Each finger of a gripper stands on a C-shaped base that grips the edge of the palm, and this pin is its upright axis, on which two of the three fingers turn by 60°. Heights count from the palm's underside. The base's lower jaw lies from 1.15 to 7.15 mm below it, with a 6 mm hole. Two bronze bushes in the palm, bore 6 mm, span from 1 mm below to 7 mm above; a gear, or a plain ring under the finger that doesn't turn, follows up to 10.8 mm with a 6 mm bore. In the upper jaw the 6 mm hole ends in a flat seat at 12.65 mm, with an M4 thread 6.4 mm deep beyond. The pin goes in from below and must turn with the base. It takes up to 150 N sideways, and a load across the finger tilts the base with up to 3.5 N m; the jaws' faces carry upright loads. 180 are needed a year, for dry indoor use.

From the lower jaw's outer face to the seat is 19.8 mm. I make the journal 20 mm long, so the pin tightens on its shoulder in the upper jaw and its head stays 0.2 mm off the lower one. A head that clamped there would squeeze the C onto the palm and stop it from turning.

- The journal is 5.96 mm, which leaves 0.04 mm to run in the bushes.
- The M4 stud is 5.3 mm long and can't bottom in its hole. A 3 mm neck, 1.1 mm long, lets the thread run out before the shoulder.
- A hexagon of 8 mm, 3 mm thick, takes a normal spanner from below.

Side load is light: 150 N over two sections of 27.9 mm² is 2.7 MPa. Tilting asks more: 3.5 N m over the 15.9 mm between the jaws' middles is 220 N, which bends the journal 4.7 mm away, at the upper bush, with 220 × 4.7 / 20.8 mm³ = 50 MPa. Wear decides the material, so it is 420 stainless. Journal, shoulder and thread are turned in one chucking, which keeps the shoulder square; the hexagon is then milled.

CAD program (OpenSCAD, mm):

```openscad
// Swivel pin. Screwed into the finger base with thread lock, it turns with it in the palm's bushes; z = 0 is its shoulder

$fn = 96;

EDGE = 0.3;
RUN = 0.04;
SHAFT_D = 6;
SWIVEL_SHOULDER = 20;
SWIVEL_STUD = 5.3;
SWIVEL_RELIEF = [3, 1.1];  // diameter, height
SWIVEL_HEAD = [8, 3];      // across flats, height
eps = 0.01;

module hexagon(af, height) {
    cylinder(h = height, d = af / cos(30), $fn = 6);
}

r = (SHAFT_D - RUN) / 2;

union() {
    // shaft and stud, sunk into the head by eps
    rotate_extrude()
        polygon([
            [0, -SWIVEL_SHOULDER - eps],
            [r, -SWIVEL_SHOULDER - eps],
            [r, -0.1],
            [r - 0.1, 0],
            [SWIVEL_RELIEF[0] / 2, 0],
            [SWIVEL_RELIEF[0] / 2, SWIVEL_RELIEF[1]],
            [2, SWIVEL_RELIEF[1]],
            [2, SWIVEL_STUD - EDGE],
            [2 - EDGE, SWIVEL_STUD],
            [0, SWIVEL_STUD]
        ]);

    translate([0, 0, -SWIVEL_SHOULDER - SWIVEL_HEAD[1]])
        hexagon(SWIVEL_HEAD[0], SWIVEL_HEAD[1]);
}
```
